To tension a drive belt, a 10 mm thick motor plate has to be pushed along a flat aluminium pad and held there while its screws are tightened; this piece stands on the pad and carries the two M6 jack screws, with lock nuts, that push squarely on the plate's edge. The pad runs on 21 mm beyond that edge at mid-travel, and the plate moves 5 mm either way. The belt's pull of about 1 kN is shared by the two screws, and 200 pieces a year are needed.

A plain block does this job, so I saw it from bright C45 flat bar and only drill and tap it in a jig; zinc protects it. It measures 15 × 64 × 20 mm.

The jack screws lie 48 mm apart, which keeps the plate from skewing, and their threads run through the full 15 mm, 2.5 diameters. They sit 7 mm above the pad. At that height the screws meet the edge of the 10 mm plate, and the corners of the M6 lock nuts still clear the pad by about 1 mm.

Two M6 screws hold the block down, 11 mm either side of the middle, between the jacks and clear of their threads. The push of 1 kN, only 7 mm up, tips it with 7 N m. The block stands 4.5 mm from the plate at mid-travel, inside the pad. The plate can therefore use the last 0.5 mm of its travel on this side only while the block is off.

CAD program (build123d, mm):

```python
"""Tensioner."""

import math
from typing import NamedTuple
from build123d import *

CUT = Mode.SUBTRACT
WAYS = {"+x": (1, 0, 0), "-x": (-1, 0, 0), "+y": (0, 1, 0), "-y": (0, -1, 0), "+z": (0, 0, 1), "-z": (0, 0, -1)}
PITCH = {3: 0.5, 4: 0.7, 5: 0.8, 6: 1, 8: 1.25, 10: 1.5, 12: 1.75, 16: 2}  # ISO 261
TAP_DRILL = {3: 2.5, 4: 3.3, 5: 4.2, 6: 5, 8: 6.8, 10: 8.5, 12: 10.2, 16: 14}
CLEARANCE = {3: 3.4, 4: 4.5, 5: 5.5, 6: 6.6, 8: 9, 10: 11, 12: 13.5, 16: 17.5}  # ISO 273
COUNTERBORE = {4: 8, 5: 10, 6: 11, 8: 15, 10: 18, 12: 20, 16: 26}
DRILL_POINT = 118
EDGE_BREAK = 0.5  # on the cut edges that a hand meets


def facing(point, way):
    return Location(Plane(point, z_dir=WAYS.get(way, way)))


class Holes(NamedTuple):
    """Like holes. way: out of the metal; depth: of the full diameter; thread: size, depth and a fine pitch; flat: a counterbore or spot face;
    lead: the chamfer of the mouth."""
    at: list
    way: tuple
    d: float
    depth: float
    thread: tuple = ()
    flat: bool = False
    ream: bool = False
    lead: float = 0

    def pitch(self):
        return self.thread[2] if len(self.thread) > 2 else PITCH[self.thread[0]]

    def mouth(self):
        """The diameter in the face, over the thread and the chamfer."""
        return (self.thread[0] if self.thread else self.d) + 2 * self.lead

    def chamfered(self):
        return self._replace(lead=EDGE_BREAK)

    def reversed(self):
        """The same through holes, from their far end."""
        return self._replace(at=[tuple(Vector(p) - Vector(self.way) * (self.depth - 0.5)) for p in self.at], way=tuple(-Vector(self.way)), depth=self.depth + 3)

    def seen_from(self, place):
        local = Plane(place)
        way = local.to_local_coords(local.origin + Vector(self.way))
        return self._replace(at=[tuple(local.to_local_coords(Vector(p))) for p in self.at], way=tuple(way))


def tapped(at, way, m, depth, through=False):
    return Holes(at, WAYS.get(way, way), TAP_DRILL[m], depth + (3.75 if through else 2.5) * PITCH[m], (m, depth + through * 2 * PITCH[m]))


class Screws(NamedTuple):
    """A pattern of screws. at: on the face with the threads; way: toward the heads; grip: from that face to the heads."""
    at: list
    way: str | tuple
    m: int
    length: float
    grip: float

    def lifted(self, by):
        return [tuple(Vector(p) + Vector(WAYS.get(self.way, self.way)) * by) for p in self.at]

    def threads(self, through=0):
        return tapped(self.at, self.way, self.m, through or math.ceil(self.length - self.grip + 2 * PITCH[self.m]), bool(through))

    def holes(self):
        return Holes(self.lifted(self.grip), WAYS[self.way], CLEARANCE[self.m], self.grip + 0.5)

    def sinks(self, depth):
        return Holes(self.lifted(self.grip + depth), WAYS[self.way], COUNTERBORE[self.m], depth, flat=True)

    def places(self, link=Location()):
        return [link * facing(p, self.way) for p in self.lifted(self.grip)]


class Reducer(NamedTuple):
    """A cycloidal reducer. Depths run back from the output face; bolts: circle, count, thread; race: bore, outside, width of a main bearing."""
    out_d: float
    flange_d: float
    body_d: float
    mouth: float
    top: float
    seat: float
    length: float
    case_bolts: tuple
    out_bolts: tuple
    race: tuple
    input_d: float
    ratio: float


R5 = Reducer(150, 212, 172, 8, 8, 24, 96, (194, 16, 8), (112, 12, 10), (136, 162, 12), 30, 141)
OUT_5 = 72
SEAT_5 = OUT_5 + R5.seat
MOTOR_5_AT = (600, -12)
MOTOR_PLATE = (124, (-76, 104), 10)  # length, lower and upper edge, thickness
PAD_Y = SEAT_5


def placed(point, way, right):
    return Location(Plane(point, x_dir=right, z_dir=WAYS[way]))


def on(place, points, lift=0):
    return [tuple((place * Pos(u, v, lift)).position) for u, v in points]


X = WAYS["+x"]
TENSIONER, TENSIONER_AT = (15, 64, 20), placed((526, PAD_Y, MOTOR_5_AT[1]), "-y", X)
TENSIONER_SCREWS = Screws(on(TENSIONER_AT, [(0, -11), (0, 11)]), "-y", 6, 30, TENSIONER[2])
JACK_FACE = TENSIONER_AT.position.X - TENSIONER[0] / 2
JACK_SCREWS = Screws(on(TENSIONER_AT, [(-TENSIONER[0] / 2, v) for v in (-24, 24)], 7), "-x", 6, 30, 30 - (MOTOR_5_AT[0] - MOTOR_PLATE[0] / 2 - JACK_FACE))


def outline(points, cubic=False):
    """A face through corners (u, v), or (u, v, radius) where they are rounded; for lofts, the roundings are cubics."""
    corners, runs = [Vector(p[0], p[1]) for p in points], []
    for k, corner in enumerate(corners):
        radius = points[k][2] if len(points[k]) > 2 else 0
        back, on = (corners[k - 1] - corner).normalized(), (corners[(k + 1) % len(corners)] - corner).normalized()
        half = math.radians(back.get_angle(on)) / 2
        reach = radius / math.tan(half)
        handle = reach - 4 / 3 * radius * math.tan((math.pi / 2 - half) / 2)
        middle = (corner + back * handle, corner + on * handle) if cubic else (corner + (back + on).normalized() * (radius / math.sin(half) - radius),)
        runs.append((corner + back * reach, *middle, corner + on * reach) if radius else (corner,))
    edges = []
    for run, following in zip(runs, runs[1:] + runs[:1]):
        if len(run) > 1:
            edges.append(Edge.make_bezier(*run) if cubic else Edge.make_three_point_arc(*run))
        if (following[0] - run[-1]).length > 1e-6:
            edges.append(Edge.make_line(run[-1], following[0]))
    return Face(Wire(edges))


def drill(*patterns):
    for holes in patterns:
        r, point = holes.d / 2, 0 if holes.flat else holes.d / 2 / math.tan(math.radians(DRILL_POINT / 2))
        mouth = [(holes.mouth() / 2, 0)] + [(holes.mouth() / 2 - holes.lead, -holes.lead)] * bool(holes.lead)
        thread = [(holes.thread[0] / 2, -holes.thread[1]), (r, -holes.thread[1])] if holes.thread else []
        tool = Solid.revolve(Plane.XZ * outline([(0, 0), *mouth, *thread, (r, -holes.depth), (0, -holes.depth - point)]), 360, Axis.Z)
        with Locations(*[facing(p, holes.way) for p in holes.at]):
            add(tool, mode=CUT)


TENSIONER_HOLES = [holes.seen_from(TENSIONER_AT) for holes in (TENSIONER_SCREWS.holes(), JACK_SCREWS.threads(TENSIONER[0]))]

with BuildPart() as block:
    Box(*TENSIONER, align=(Align.CENTER, Align.CENTER, Align.MIN))
    drill(*TENSIONER_HOLES)

result = block.part
```
